At the right of a withdrawable breaker, an upright has three jobs: it carries one end of the shield above the housing, it closes most of the gap to the cubicle's frame, and it works a lock.

Datum: x forward from the pole axes, y from the middle to the right, z from the floor; mm.

- Housing: side face at y 294, roof at z 487; M6 threads at x 215, z 116 and 414.
- Shield: its front face is at x 237 and its top at z 633; M6 bolts at y 306, z 504 and 616.
- Cubicle: the frame's opening ends at y 326.
- Lock: as the truck leaves the test position, the upright must meet the cubicle's lever at y 269 to 285, up to z 648 just in front of the shield, and swing it over the control plug, so that nobody can pull it in service.

It bears half of the shield and a light push from the lever. One per breaker, 1500 a year.

Three faces are asked for: one on the housing's side, one across for the shield and one out by the frame. A Z-section gives all three from one sheet: DC01, 2 mm thick, laser-cut, bent twice and painted.

The inner flange lies on the housing with two M6 screws, and ends at z 476, just below the roof. The web goes on to z 633 and takes the shield's bolts. The outer flange stands at y 319, so it covers 25 of the 32 mm between housing and frame, and leaves 7 mm for the truck to pass. It runs 50 mm forward from the web, which stiffens the free upper part.

The lock's finger is cut in one piece with the web, so it needs no joint and lies directly in front of the shield. It is 16 mm wide, rises 15 mm above the post's top, and grows from a root 33 mm high.

CAD program (OpenSCAD, mm):

```openscad
// Right post. As the truck leaves the test position, its lug swings the cubicle's lever over the control plug, which then can't be pulled

$fn = 96;

HALF_W = 294;
BASE_Z = 53;
ROOF_Z = 487;
POST_T = 2;
POST_X0 = 206;
POST_X = 237;
POST_X1 = 289;
POST_Y = 319;
TOP_Z = 633;
POST_SCREWS = [[215, 116], [215, 414]];
SHIELD_BOLT_Y = 306;
SHIELD_BOLT_ZS = [504, 616];
PLUG_LUG_Y = 277;
PLUG_LUG_W = 16;
PLUG_LUG_ZS = [600, 648];
eps = 0.1;

root = HALF_W + 2 * POST_T;

// Points of a quarter arc or any other, from angle a to angle b
function arc(centre, r, a, b) =
    let (n = ceil($fn * abs(b - a) / 360))
    [for (i = [0:n]) let (w = a + (b - a) * i / n) centre + r * [cos(w), sin(w)]];

// Extrudes an (x, z) profile from y0 to y1
module along_y(y0, y1) {
    translate([0, y1, 0]) rotate([90, 0, 0]) linear_extrude(y1 - y0) children();
}

// Extrudes a (y, z) profile from x0 to x1
module along_x(x0, x1) {
    translate([x0, 0, 0]) rotate([90, 0, 90]) linear_extrude(x1 - x0) children();
}

// The section of the bent sheet, with inner radius POST_T
module section() {
    bend_1 = [POST_X - POST_T, root];
    bend_2 = [POST_X + 2 * POST_T, POST_Y - 2 * POST_T];
    polygon(concat(
        [[POST_X0, HALF_W + POST_T]],
        arc(bend_1, POST_T, -90, 0),
        arc(bend_2, 2 * POST_T, 180, 90),
        [[POST_X1, POST_Y], [POST_X1, POST_Y - POST_T]],
        arc(bend_2, POST_T, 90, 180),
        arc(bend_1, 2 * POST_T, 0, -90),
        [[POST_X0, HALF_W]]
    ));
}

// Z-section that carries the shield and closes the gap to the cubicle's wall.
module post() {
    foot_z = BASE_Z + 4;
    flange_top = ROOF_Z - 11;
    skirt_z = BASE_Z + 30;
    step = 8;
    difference() {
        translate([0, 0, foot_z]) linear_extrude(TOP_Z - foot_z) section();

        // above the flange
        along_y(HALF_W - eps, root)
            polygon([
                [POST_X0 - eps, flange_top - 18 - eps], [POST_X0 + 18, flange_top],
                [POST_X1 + eps, flange_top], [POST_X1 + eps, TOP_Z + eps], [POST_X0 - eps, TOP_Z + eps]
            ]);

        // flange's foot corner
        along_y(HALF_W - eps, HALF_W + POST_T + eps)
            polygon([
                [POST_X0 - eps, foot_z - eps], [POST_X0 + 15 + eps, foot_z - eps],
                [POST_X0 - eps, foot_z + 15 + eps]
            ]);

        // below the skirt
        along_y(POST_Y - 2 * POST_T, POST_Y + eps)
            translate([POST_X - eps, foot_z - eps])
                square([POST_X1 - POST_X + 2 * eps, skirt_z - foot_z + eps]);

        // step at the top
        along_y(POST_Y - POST_T - eps, POST_Y + eps)
            polygon([
                [POST_X + 11 - eps * 6 / step, TOP_Z + eps], [POST_X + 17, TOP_Z - step],
                [POST_X1 + eps, TOP_Z - step], [POST_X1 + eps, TOP_Z + eps]
            ]);

        along_y(HALF_W - eps, HALF_W + POST_T + eps)
            for (p = POST_SCREWS) translate(p) circle(d = 6.6);

        along_x(POST_X - eps, POST_X + POST_T + eps)
            for (z = SHIELD_BOLT_ZS) translate([SHIELD_BOLT_Y, z]) circle(d = 6.6);
    }
}

module plug_lug() {
    foot = PLUG_LUG_ZS[0];
    top = PLUG_LUG_ZS[1];
    near = PLUG_LUG_Y - PLUG_LUG_W / 2;
    far = PLUG_LUG_Y + PLUG_LUG_W / 2;
    along_x(POST_X, POST_X + POST_T)
        polygon(concat(
            [[root + eps, foot]],
            arc([near + 8, foot + 8], 8, 270, 180),
            arc([near + 4, top - 4], 4, 180, 90),
            arc([far - 4, top - 4], 4, 90, 0),
            arc([far + 3, TOP_Z + 3], 3, 180, 270),
            [[root + eps, TOP_Z]]
        ));
}

union() {
    post();
    plug_lug();
}
```
